The upper arm of our rover has two side plates. This is the one away from the servo horns, and it must also tie the pair together. Datum: the shoulder's axis at the arm's mid-plane, x toward this plate, z to the elbow at 125 mm.

Each joint's servo has a 6 mm stub for a 6 x 13 x 5 bearing, standing at x = 15 to 20 at the shoulder and 12 to 17 at the elbow. The shoulder housing reaches x = 18 and 48 mm from its axis. The elbow housing reaches x = 21 and 35 mm from its axis. The other plate's inner face is at x = -21.5, with M3 clearance holes at y = 19, z = 54 and 76.

Two 2.8 mm cables cross the shoulder on this side and go on to the elbow. The arm makes 1.1 N m at the shoulder. Two a year.

Plate, bearing bosses and cross-web are one PETG print, so the two bearings keep their spacing without fitting.

The plate is 5 mm thick from x = 21.5, with 60 mm ends and a 46 mm waist. Bosses 18 mm across reach in to the stubs. Their seats are 13.3, so the bearings can be bonded in with the stubs lining them up.

The web is 7.9 thick and spans 43 mm to the other plate, where two M3 inserts take its screws. It lies between z = 48 and 82, about 2 mm outside the shoulder housing's swing. It ties the two plates into one frame.

A 3 mm high rim round the shoulder leaves a hollow for the cables, with a 14 mm gap toward the elbow. Printed on its outer face in 0.25 layers, both seat floors fall on whole layers.

The model, in CadQuery:

```python
"""Idler plate."""

import math
import cadquery as cq

UPPER_L = 125
PLATE_X, PLATE_T, LOBE_D, WAIST_W, DISC_T = 21.5, 5, 60, 46, 3
WEB_Y, WEB_S, WEB_SCREWS = (15, 23), (48, 82), (54, 76)  # ties the two plates together
LOOP_WAY = 14
SERVO_H = 29
HORN_TOP = 4
BEARINGS = {626: (6, 19, 6), 634: (4, 16, 5), 685: (5, 11, 5), 686: (6, 13, 5), 688: (8, 16, 5), 6800: (10, 19, 5), 6801: (12, 21, 5), 6804: (20, 32, 7), 6805: (25, 37, 7)}  # bore, outside, width
GLUE_PLAY = 0.3  # round a bearing that is bonded into a printed seat, with its shaft in place to line it up
ELBOW_SERVO_X, SHOULDER_SERVO_X = HORN_TOP - PLATE_X, HORN_TOP + DISC_T - PLATE_X


def block(xs, ys, zs):
    return cq.Workplane("XY", origin=(xs[0], ys[0], zs[0])).box(
        xs[1] - xs[0], ys[1] - ys[0], zs[1] - zs[0], centered=False
    )


def plate_sketch(x):
    r, w = LOBE_D / 2, WAIST_W / 2
    h = math.sqrt(r**2 - w**2)  # where the waist meets the lobes
    return (
        cq.Workplane("YZ", origin=(x, 0, 0))
        .moveTo(w, h)
        .lineTo(w, UPPER_L - h)
        .threePointArc((0, UPPER_L + r), (-w, UPPER_L - h))
        .lineTo(-w, h)
        .threePointArc((0, -r), (w, h))
        .close()
    )


IDLER_SEATS = [(SHOULDER_SERVO_X + SERVO_H + 0.5, 0), (ELBOW_SERVO_X + SERVO_H + 0.5, UPPER_L)]  # inner faces of the 686 bearings

plate = plate_sketch(PLATE_X).extrude(PLATE_T).faces(">X").edges().chamfer(0.5)

# room for the cables' loop, and their way out
rim = (
    cq.Workplane("YZ", origin=(PLATE_X - DISC_T, 0, 0))
    .circle((LOBE_D - 1) / 2)
    .circle((LOBE_D - 7) / 2)
    .extrude(DISC_T)
    .cut(block((PLATE_X - DISC_T, PLATE_X), (-LOOP_WAY / 2, LOOP_WAY / 2), (0, LOBE_D / 2)))
)
plate = plate.union(rim)

plate = plate.union(block((-PLATE_X, PLATE_X), (WEB_Y[0], WEB_Y[1] - 0.1), WEB_S))

for x, z in IDLER_SEATS:
    seat = (
        cq.Workplane("YZ", origin=(x, 0, z))
        .circle(18 / 2)
        .extrude(PLATE_X - x)
        .faces("<X")
        .workplane()
        .cboreHole(10, BEARINGS[686][1] + GLUE_PLAY, 5, depth=6)
        .faces("<X")
        .edges(cq.selectors.RadiusNthSelector(0))
        .chamfer(0.4)
    )
    plate = plate.union(seat)

screws = (
    cq.Workplane("YZ", origin=(-PLATE_X, 0, 0))
    .pushPoints([(sum(WEB_Y) / 2, z) for z in WEB_SCREWS])
    .circle(4 / 2)
    .extrude(7)
)
result = plate.cut(screws)
```
